A connector board in a plug-in tray has to shift 1 mm every way in its plane to find its mate, yet stay on its bracket when it is unplugged. Two screws hold it; design that screw. We need 80,000 a year.

Measure from the bracket's face, z = 0. The bracket has a collar tapped M3 x 0.5, 1.9 deep, with free space of 10 beyond it. On the face lie a film 0.25 thick and a board 1.6 thick, with holes of 6.5 in both. The board must slide freely and never be clamped.

Unplugging pulls the board away from the bracket with up to 50 N, shared by the two screws. The connector's housing can come within 5.2 of the screw's axis. The screw is driven from the board's side, in dry indoor air.

The board must be loose but captive, so this is a shoulder screw: tightening stops on the bracket, not on the board.

The shoulder is 4.5 across, which leaves 1 all round in the 6.5 hole. It is 2.1 long against 1.85 of film and board, so 0.25 of end play remains.

The head has to cover the hole even when the board has shifted fully to one side. The hole's far edge then lies 3.25 + 1 = 4.25 from the axis. A head of 9 reaches 4.5, and still clears the connector's housing by 0.7. It is 1.6 thick with a cross recess.

The M3 thread is 4 long, so it passes right through the 1.9 collar.

The tray's fans shake that thread, and a screw that backs out frees the board. So the thread has a nylon locking patch on the 2.5 nearest the shoulder, which sits in the collar when the screw is tight. The 1.5 at the tip stays bare, so that the screw starts easily.

At this volume it is cold-headed from C10C, thread rolled and zinc-plated, and the patch is put on last. The head is twice the shoulder's diameter, which two blows can form.

CAD program (CadQuery, mm):

```python
"""Board screw. Its shoulder seats on z = 0, and leaves the board loose under the head."""

import cadquery as cq

CORNER = 0.5
M3 = 3
BOARD_T = 1.6
FILM_T = 0.25
SHOULDER_D, SHOULDER, SCREW_HEAD, SCREW_THREAD = 4.5, FILM_T + BOARD_T + 0.25, (9, 1.6), 4
RECESS = (3.2, 0.8, 1.4)


def cross_recess(top):
    length, width, depth = RECESS
    plane = cq.Workplane("XY", origin=(0, 0, top))  # straight flanks
    recess = plane.rect(length, width).extrude(-depth).union(plane.rect(width, length).extrude(-depth))
    return recess.rotate((0, 0, 0), (0, 0, 1), 45)


top = SHOULDER + SCREW_HEAD[1]
head = (
    cq.Workplane("XY", origin=(0, 0, SHOULDER))
    .circle(SCREW_HEAD[0] / 2)
    .extrude(SCREW_HEAD[1])
    .faces(">Z")
    .edges()
    .chamfer(CORNER)
)
shoulder = cq.Workplane("XY").circle(SHOULDER_D / 2).extrude(SHOULDER)
# a nylon locking patch, not drawn, covers the 2.5 of thread nearest the shoulder
thread = cq.Workplane("XY").circle(M3 / 2).extrude(-SCREW_THREAD).faces("<Z").edges().chamfer(0.3)
screw = head.union(shoulder).union(thread).cut(cross_recess(top))

result = screw
```
